- Roof of a quadcopter body, on which the pilot straps the battery and payload.
- Datum: aircraft centre, y toward the tail.
- Rests on M3 standoffs at (±15.6, -86), (±9.3, ±34) and (±10, 97).
- Load: 28 N, rising to 58 N in a full climb, through a pad from y = -31 to 27. The strap passes round the plate there.
- Two upright camera plates, 2 mm thick with inner faces 19 mm apart, each push a tab in at y = -87 to -81. A 17 mm lens between them tilts upward ahead of y = -90.
- An antenna jack comes through from below at (0, 85): 6.35 mm thread, 11 mm long, hexagon 8 mm across flats. It must not turn. Above the plate sit a 1.6 mm mount, keyed by 2.4 mm pegs at x = ±7, and a 2.3 mm nut; 5.54 mm of thread must remain free.
- Propeller tips pass 25 mm from the centre line at y = ±93.5.
- 3,000 a year; keep it light.

The battery loads the 68 mm span between the inner standoffs. In a full climb the bending is about 565 N·mm; on the pocketed section's 6.7 mm³ that is 84 MPa. Aluminium 6061-T6 yields near 275 MPa, so 2 mm is enough.

The plate is routed and anodised, with all pockets cut from below so that the roof stays flat for the pad. Pockets 1 mm deep lie under the battery and in the two front rails, and two windows lighten it further. A 26.4 mm waist between wider ends keeps the strap from creeping.

The jack's hexagon sits in a pocket 1 mm deep and 8.15 mm across flats, which stops it turning. That depth also leaves 11 - 1 - 1.6 - 2.3 = 6.1 mm of thread free. On a flat underside only 5.1 mm would remain, which is too short.

At the nose, an 18.6 mm notch lets the lens swing up between two prongs.

The model, in build123d:

```python
"""Top plate."""

from build123d import *

TOP_T = 2
CAMERA_PLATE_T = 2
M3_HOLE = 3.2
INNER_POST = (9.3, 34)
FRONT_POST, REAR_POST = (15.6, -86), (10, 97)
SMA_Y = 85
TOP_EDGE = [(0, -86.2, 9), (9.3, -89.5, 7), (9.3, -97.3, 1), (13, -97.3, 1.5), (20.2, -90.5, 5), (20.2, -82.5, 5), (16, -78, 4), (16, -32.5, 6), (13.2, -24.5, 6),
            (13.2, 22, 6), (16.5, 31, 6), (16.5, 46, 8), (14.6, 55, 20), (12.3, 77, 6), (14.8, 84, 6), (14.8, 92, 8), (12.8, 100, 4), (7, 104, 1), (6.3, 92, 3)]
TOP_FRONT_WINDOW = [(0, -78.9, 1.5), (4.1, -74.2, 2), (4.1, -49.3, 2), (0, -44.7, 1.5)]
TOP_REAR_WINDOW = [(0, 39.6, 2.5), (8.3, 47, 3), (4.5, 70.5, 2.5), (0, 74.5, 2)]
MOUNT_PEG_X, MOUNT_PEG_HOLE, SMA_HOLE = 7, 2.5, 6.5
SMA_FLATS, SMA_SUNK, SMA_PLAY = 8, 1, 0.15  # the SMA jack's hexagon lies in a pocket, which keeps it from turning
POCKET_FLOOR = 1
TOP_POCKET = [(9.5, -28.5, 3), (9.5, 28.5, 3)]
RAIL_POCKET_AT, RAIL_POCKET_W, RAIL_POCKET_L, RAIL_POCKET_R = (10, -58.5), 8, 39, 2  # under the top plate, either side of its front window
CAMERA_BAY = 19  # micro camera standard
UPPER_TAB = (-87, -81)
TAB_PLAY, RELIEF_R = 0.2, 0.85


def pair(x, y):
    return [(x, y), (-x, y)]


def four(x, y, about=0):
    return [(sx * x, about + sy * y) for sy in (-1, 1) for sx in (1, -1)]


def both_sides(half):
    """A whole outline from its half at +x."""
    return [*half, *[(-x, y, r) for x, y, r in reversed(half) if x]]


def outline(corners):
    """A face inside corners (x, y, radius)."""
    with BuildSketch(mode=Mode.PRIVATE) as sketch:
        with BuildLine():
            FilletPolyline(*[c[:2] for c in corners], radius=[c[2] for c in corners], close=True)
        make_face()
    face = sketch.face()
    return face if face.normal_at().Z > 0 else -face


def tab_slot(ends):
    """The slots for one tab of both camera plates, with the cutter's reliefs."""
    length, width = ends[1] - ends[0] + TAB_PLAY, CAMERA_PLATE_T + TAB_PLAY
    with BuildSketch(mode=Mode.PRIVATE) as sketch:
        with Locations(*pair((CAMERA_BAY + CAMERA_PLATE_T) / 2, sum(ends) / 2)):
            Rectangle(width, length)
            with GridLocations(0, length - 2 * RELIEF_R, 1, 2):
                SlotCenterToCenter(width, 2 * RELIEF_R)
    return sketch.sketch


def pocket(half, thickness, under=False):
    """The room of a pocket in the top of a plate, or in its underside."""
    return Solid.extrude(Pos(Z=0 if under else POCKET_FLOOR) * outline(both_sides(half)), (0, 0, thickness - POCKET_FLOOR))


def holes(diameter, places):
    """Discs for round holes, as a sketch of their own."""
    with BuildSketch(mode=Mode.PRIVATE) as sketch:
        with Locations(*places):
            Circle(diameter / 2)
    return sketch.sketch


POSTS = [*pair(*FRONT_POST), *four(*INNER_POST), *pair(*REAR_POST)]

with BuildPart() as plate:
    with BuildSketch():
        add(outline(both_sides(TOP_EDGE)))
        for window in (TOP_FRONT_WINDOW, TOP_REAR_WINDOW):
            add(outline(both_sides(window)), mode=Mode.SUBTRACT)
        add(tab_slot(UPPER_TAB), mode=Mode.SUBTRACT)
        add(holes(M3_HOLE, POSTS), mode=Mode.SUBTRACT)
        add(holes(SMA_HOLE, [(0, SMA_Y)]), mode=Mode.SUBTRACT)
        add(holes(MOUNT_PEG_HOLE, pair(MOUNT_PEG_X, SMA_Y)), mode=Mode.SUBTRACT)
    extrude(amount=TOP_T)
    add(pocket(TOP_POCKET, TOP_T, under=True), mode=Mode.SUBTRACT)
    with BuildSketch():
        with Locations(*pair(*RAIL_POCKET_AT)):
            RectangleRounded(RAIL_POCKET_W, RAIL_POCKET_L, RAIL_POCKET_R)
    extrude(amount=TOP_T - POCKET_FLOOR, mode=Mode.SUBTRACT)
    with BuildSketch() as seat:
        with Locations((0, SMA_Y)):
            RegularPolygon((SMA_FLATS + SMA_PLAY) / 2, 6, major_radius=False, rotation=30)
        fillet(seat.vertices(), RELIEF_R)
    extrude(amount=SMA_SUNK, mode=Mode.SUBTRACT)

result = plate.part
```
